Two optical drives, 1.6 kg together, hang in a computer case from four upright strips. Each strip needs a bracket to the cross bar above it, 40 a year in all.

- Datum: the bar's flat underside and the strip's outer face.
- The bar has an M4 tapped hole 11.1 mm inboard of that face. At the two rear places it is level with the strip. At the two front places it lies 17.2 mm further back, so left and right are opposite hands.
- The strip is 8 mm wide, with an M3 tapped hole 23.15 mm below the bar.
- The upper drive's top is 9.8 mm below the bar. Outboard of the strip, 7 mm is free.
- Load: about 4 N each, plus a tray motor's 3 N, fore and aft.
- One shape for all four places is wanted.

Three situations need one bracket: hole level, hole to the left, hole to the right. I give the foot two wings and three 4.5 mm holes at 17.2 mm pitch, and each place uses one of them.

The bracket is laser-cut from 1.9 mm DC01, bent once, tumbled and plated. The foot is 20 mm deep and 46 mm across the wings. The wings begin 6 mm from the outer corner, beyond the 3.8 mm that the bend takes up, so they stay flat. With its screw head the foot takes 5 mm of the 9.8 mm above the drive.

The leg is 16 mm wide and lies outside the strip. Its 3.4 mm hole is 23.15 mm down, with 5 mm of metal from the hole's centre to the end. A screw from outside pulls the strip against it. The weight bends the foot with about 4 × 12 = 48 N mm, or 5 MPa over its 16 mm neck. At the front places it also hangs 17.2 mm to one side of the screw: 4 × 17.2 = 69 N mm, or 12 MPa in the wing, which is 14 mm deep less its 4.5 mm hole. DC01 yields at 140 MPa or more.

CAD program (CadQuery, mm):

```python
"""Hanger bracket. The winged foot has three holes, so that one shape serves all four hangers.

Drawn upside down: z runs down from the bar's underside, and x inboard from the leg's outer face. The strip's outer face is x = 1.9.
"""

import cadquery as cq

RAIL = 16
M3_HOLE, M4_HOLE = 3.4, 4.5
HEAVY, HEAVY_R = 1.9, 1.9  # sheet thickness and inside bend radius
Z_ROOF = 381
TIE_Y = (106, 152, 214)
TIE_END_T = 3.5
TIE_T = 6.35
TIE_DROP = TIE_T - TIE_END_T
DRIVE_HOLE_PITCH = 79.2
HANGER_Z = 277
HANGER_PITCH = 6
HANGER_TOP = 13
HANGER_Y = (TIE_Y[2] - DRIVE_HOLE_PITCH, TIE_Y[2])
HANGER_STEP = TIE_Y[1] - HANGER_Y[0]
Z_TIE = Z_ROOF - TIE_DROP
BRACKET_DROP = Z_TIE - HANGER_Z - HANGER_TOP * HANGER_PITCH
BRACKET_FOOT, BRACKET_HOLE, BRACKET_WING, BRACKET_NECK, BRACKET_END = 20, 13, 23, 6, 5


def bent_angle(foot, leg, width, t, r):
    """A right angle with its outer corner on the y axis: the foot along x, the leg along z."""
    return (
        cq.Workplane("XZ")
        .polyline([(0, 0), (foot, 0), (foot, t), (t, t), (t, leg), (0, leg)])
        .close()
        .extrude(width / 2, both=True)
        .edges(cq.selectors.NearestToPointSelector((t, 0, t)))
        .fillet(r)
        .edges(cq.selectors.NearestToPointSelector((0, 0, 0)))
        .fillet(r + t)
    )


wings = cq.Workplane("XY", origin=(BRACKET_NECK, 0, 0)).box(
    BRACKET_FOOT - BRACKET_NECK, 2 * BRACKET_WING, HEAVY, centered=(False, True, False)
)

result = (
    bent_angle(BRACKET_FOOT, BRACKET_DROP + BRACKET_END, RAIL, HEAVY, HEAVY_R)
    .union(wings)
    .copyWorkplane(cq.Workplane("XY", origin=(0, 0, HEAVY)))
    .pushPoints([(BRACKET_HOLE, k * HANGER_STEP) for k in (-1, 0, 1)])
    .hole(M4_HOLE, HEAVY)
    .copyWorkplane(cq.Workplane("YZ", origin=(HEAVY, 0, 0)))
    .pushPoints([(0, BRACKET_DROP)])
    .hole(M3_HOLE, HEAVY)
)
```
